A coloured cap hides the screw and spokes of a robotic mower's wheel. It has to come off whenever the wheel does. Heights count outward from the wheel's outboard face.
- The wheel's face is flat out to a radius of 74 mm.
- Inside it is a ring with a bore of 64 mm radius and a lead-in at its mouth. The ring ends at -10 mm.
- Between the ring and the wheel's web, a gap is open from radius 60 to 64 mm. Behind the ring, it widens to radius 73 mm between the spokes.
- Eight spokes, 2.4 mm thick, stand 45 degrees apart, the first at 22.5 degrees.
- The head of the axle's screw reaches up to -3 mm.
- The cap is the mower's widest point, so it should stand out by less than 5 mm.
- Kerbs rub it, and it lives in sun and rain.

The cap carries no load, so it only needs to hold on, let go when prised, and keep its colour. It is moulded in ASA, 142 mm across, and stands out by 3.5 mm with a sloped edge that slides along a kerb.

Four hooks hold it. Each is an arc of 10 degrees, set midway between two spokes, and passes through the open gap behind the ring. Its barb reaches 0.5 mm past the bore's radius of 64 mm. The hook is 1.5 mm thick and bends over about 10.6 mm, so its strain is 1.5 × 1.5 × 0.5 / 10.6² = 1.0%. The barb is ramped on both sides: a long ramp for pushing in, and a short, steep one that holds but still lets a screwdriver prise the cap off. The screwdriver also needs a way in: the cap's edge lies flat on the wheel's face with about 0.15 mm of play, and a blade is about 1 mm thick. So the underside of the edge has a notch in line with one hook, 8 mm wide and 1.2 mm high, reaching in to radius 66 mm. At the rim only 0.3 mm would be left above it, so the edge there is cut back to radius 69.5 mm, where it is 1.1 mm thick.

The face is 2.5 mm thick, with a pattern sunk by 0.6 mm. The barbs are undercuts, and four small slides form them. One of the slides also forms the notch, which opens outward.

The model, in CadQuery:

```python
"""Wheel cap."""

import cadquery as cq

WHEEL_W = 51
WEB_Z = 43
CAP_SEAT_R = 64
CAP_R, CAP_H = 71, 3.5
CAP_HOOKS, CAP_CATCH, CAP_HOOK_ARC, CAP_BARB = 4, WHEEL_W - WEB_Z + 2, 10, 0.6
NOTCH_R, NOTCH_EDGE_R, NOTCH_W, NOTCH_H = 66, 69.5, 8, 1.2  # its inner end, and the edge above it

r, catch = CAP_SEAT_R - 0.1, -CAP_CATCH - 0.1
cap = (
    cq.Workplane("XZ")
    .polyline([(0, 1), (r - 2, 1), (r - 1.5, 0), (CAP_R, 0), (CAP_R - 0.1, 1.5), (CAP_R - 2.5, CAP_H - 0.6), (CAP_R - 7, CAP_H), (0, CAP_H)])
    .close()
    .revolve(360, (0, 0, 0), (0, 1, 0))
)

# the shallow pattern of its face
face = cq.Workplane("XY", origin=(0, 0, CAP_H))
pattern = (
    face.circle(54).circle(40).extrude(-0.6)
    .cut(face.polarArray(47, 0, 360, 3).rect(22, 34).extrude(-0.6, combine=False))
)
cap = cap.cut(pattern).cut(face.circle(17).extrude(-0.6, combine=False))

# hooks between the spokes, whose ramps let the cap be prised off
hook = (
    cq.Workplane("XZ")
    .polyline([(r - 1.5, 0), (r - 1.3, catch - 2.6), (r - 0.3, catch - 2.6), (r + CAP_BARB, catch - 0.7), (r + CAP_BARB, catch - 0.3), (r, catch), (r, 0)])
    .close()
    .revolve(CAP_HOOK_ARC, (0, 0, 0), (0, 1, 0))
)
for k in range(CAP_HOOKS):
    cap = cap.union(hook.rotate((0, 0, 0), (0, 0, 1), k * 360 / CAP_HOOKS - CAP_HOOK_ARC / 2))

# a notch for the screwdriver, in line with the first hook
notch = (
    cq.Workplane("XZ")
    .polyline([(NOTCH_R, -1), (CAP_R + 1, -1), (CAP_R + 1, CAP_H), (NOTCH_EDGE_R, CAP_H), (NOTCH_EDGE_R, NOTCH_H), (NOTCH_R, NOTCH_H)])
    .close()
    .extrude(NOTCH_W / 2, both=True)
)

result = cap.cut(notch)
```
